An X-ray tube has to hang about a metre beyond the end of its arc. Please design the member that carries it.

Datum is the point where the beams cross: z along the beam, y across it, all in the arc's plane. That plane stays vertical in every position of the machine.

At the root is a steel plate on the arc's end. Its face runs from (y −905, z −848) to (−1,079, −1,005). At the other end is the tube's seat plate, 160 mm along z and centred on z −900, with its back at y −105. On the way the member passes a cover opening at y −485 to −520, which is 24 mm wide and reaches from z −1,012 to −886.

Tube, collimator and fittings bend the root with 560 N m. Covers need M6 fixings at (−385, −975), (−860, −920) and (−600, −940). Thirty a year.

Since the plane stays vertical, the weight always bends the member edgewise. A flat plate on edge is then enough, and a box section would not pass the 24 mm opening without becoming very thin.

I use S235, 20 mm thick, cut by laser to the whole curved outline in one go and welded to both end plates. That leaves 2 mm on each side in the opening.

Through the opening the spine is about 113 mm deep. Even with the full root moment there, 560 N m / (20 × 113² / 6 mm³) is 13 MPa. As a cantilever a metre long it sags by 560 N × 1,000³ mm³ / (3 × 210,000 MPa × 20 × 113³ / 12 mm⁴) = 0.4 mm, so stiffness against the weight is ample as well. Sideways the plate is 32 times softer: a push of 100 N at the tube moves it by about 2 mm, with 13 MPa, and it springs back. Toward the ends it widens: 133 mm of edge meets the root plate and 140 mm meets the tube's seat, for long weld seams. Large radii join the runs.

The three M6 holes are tapped right through, so covers on both sides use the same threads.

The part in CadQuery (millimetres):

```python
"""Extension spine, drawn flat: x and y here are the brief's y and z, and the thickness lies half on each side of z = 0, the arc's plane."""

import math
import cadquery as cq

LAO = 60
LATERAL_SPAN = (-72, 72)
SPINE_T = 20
EXTENSION_ROOT = 1240
EXTENSION_ROOT_T = 25  # the tube unit's 560 N m bends it with 37 MPa
SPINE = [(-895, -1008, 60), (-200, -1005, 100), (-105, -970, 0), (-105, -830, 0), (-190, -830, 60), (-300, -893, 60), (-520, -893, 100), (-640, -850, 100)]
SPINE_POST = (-385, -975)
EXTENSION_POSTS = [(-860, -920), (-600, -940)]


def near_end(r, off=0):
    """A point of the lateral arc's near end face, or off it."""
    angle = math.radians(90 - LATERAL_SPAN[0] + LAO)
    return (r * math.cos(angle) - off * math.sin(angle), r * math.sin(angle) + off * math.cos(angle))


corners = [near_end(EXTENSION_ROOT + 12, EXTENSION_ROOT_T), near_end(1385, EXTENSION_ROOT_T), *[(x, y) for x, y, _ in SPINE]]
spine = cq.Workplane("XY").polyline(corners).close().extrude(SPINE_T / 2, both=True)

for x, y, r in SPINE:
    if r:
        spine = spine.edges(cq.selectors.NearestToPointSelector((x, y, 0))).fillet(r)

# A thread, drawn at its major diameter
spine = (
    spine.faces(">Z")
    .workplane(origin=(0, 0, SPINE_T / 2))
    .pushPoints([SPINE_POST, *EXTENSION_POSTS])
    .hole(6)
)

result = spine
```
